A small water-lubricated thruster rotor, giving 8 N either way at 3600 rpm in sea water, needs the fixed axle on which it turns. Heights are from the underside of the thruster's case, which is 16 mm thick, and nothing may stand out of either face. The case offers a 3.1 mm reamed hole from 2.5 to 4.6 mm, an M3 nut in a pocket below it, and a 0.5 mm washer on top. The rotor's two plastic bushes have a 4 mm bore and 9.5 mm flanges, and reach from 5.1 to 13.9 mm; above them the hub has an 11 mm recess. The rotor has only 0.6 mm of radial gap at its rim. Fifteen pieces a year.

With 0.6 mm at the rim, the axle has to stand true, and a thread can't locate it. A 3.07 mm pilot under the shoulder therefore passes the washer and stands 1.3 mm deep in the reamed hole. The M3 thread below only pulls. A narrow relief between the two lets the thread be cut clear of the pilot.

The journal is 3.94 mm, which gives the 4 mm bushes 0.06 mm for water. It is 9.3 mm long for a rotor of 8.8 mm, so there is 0.5 mm of end play.

The 10 mm head covers the bush's flange and takes the upward thrust. It is 1.6 mm thick, lies in the hub's recess and ends flush with the case. It has a screwdriver slot. The thread stops 0.1 mm inside the lower face.

The pin is turned from 316 stainless and passivated, because it runs in sea water.

The model, in FreeCAD:

```python
"""Rotor pin. z = 0 is its shoulder, 5.1 above the underside of the case; +z points to the head."""

import FreeCAD as App
import Part
from FreeCAD import Vector

FLAT_T = 16
BOSS_H = 4.6
PIN_D = 3.94
PIN_HEAD_D = 10
PIN_HEAD_T = 1.6
PIN_THREAD_L = 5
PILOT_D, PILOT_L = 3.1, 1.8  # the pin's pilot passes its washer and stands in a reamed hole


def half_section(points):
    """The (radius, z) outline of a turned piece."""
    outline = [Vector(r, 0, z) for r, z in points]
    return Part.Face(Part.makePolygon(outline + outline[:1]))


PIN_Z, PILOT_R = BOSS_H + 0.5, PILOT_D / 2 - 0.015
PIN_L, PIN_SLOT, PIN_RELIEF = FLAT_T - PIN_Z, (1.5, 0.9), (2.3, 0.8)
PIN_OUTSIDE = [
    (1.1, -PIN_THREAD_L), (1.5, 0.4 - PIN_THREAD_L), (1.5, -PILOT_L - PIN_RELIEF[1]),
    (PIN_RELIEF[0] / 2, -PILOT_L - PIN_RELIEF[1]), (PIN_RELIEF[0] / 2, -PILOT_L), (PILOT_R, -PILOT_L), (PILOT_R, 0),
    (PIN_D / 2, 0), (PIN_D / 2, PIN_L - PIN_HEAD_T), (PIN_HEAD_D / 2, PIN_L - PIN_HEAD_T), (PIN_HEAD_D / 2, PIN_L),
]

pin = half_section([(0, -PIN_THREAD_L), *PIN_OUTSIDE, (0, PIN_L)]).revolve(Vector(0, 0, 0), Vector(0, 0, 1), 360)
slot = Part.makeBox(2 * PIN_HEAD_D, *PIN_SLOT, Vector(-PIN_HEAD_D, -PIN_SLOT[0] / 2, PIN_L - PIN_SLOT[1]))

result = pin.cut(slot)
Part.show(result)
```
